Type and serial number must stay readable on top of a fibre transceiver that works at 0 to 70 °C and is pushed in and out of a switch. The housing gives a flat recess 9.6 mm wide, 40.6 mm long and 0.2 mm deep; measured from the recess's front edge, a drilled hole of 1.25 mm diameter on the centre line at 25.7 mm must be covered. A sheet cover is later slid over the housing's top from the rear and ends up over the front corners of the recess, so nothing may stand above the recess. The yearly need is 200,000.

The sliding cover decides the thickness. At 0.1 mm the label lies 0.1 mm below the housing's top, so the sheet passes over without catching its edge.

White polyester film keeps its size and print over this temperature range and is stiff enough to bridge the 1.25 mm hole. It is self-adhesive and kiss-cut on a steel-rule die, so it peels from a roll.

The outline is 9.2 x 39.5 mm. That leaves 0.2 mm at each side and at the front for placing it, and 0.9 mm at the rear, where the module enters the switch first. Corners of 1 mm radius are less likely to lift than square ones.

The part in CadQuery (millimetres):

```python
"""Label, centred on the origin, front end toward -Y, adhesive face at z = 0.

LABEL_Y and LABEL_END are its ends, measured from the housing's port end; the recess's front edge lies at 16.3 there.
"""

import cadquery as cq

LABEL_W = 9.2
LABEL_Y = 16.5
LABEL_END = 56
LABEL_T = 0.1
LABEL_R = 1

result = (
    cq.Workplane("XY")
    .rect(LABEL_W, LABEL_END - LABEL_Y)
    .extrude(LABEL_T)
    .edges("|Z")
    .fillet(LABEL_R)
)
```
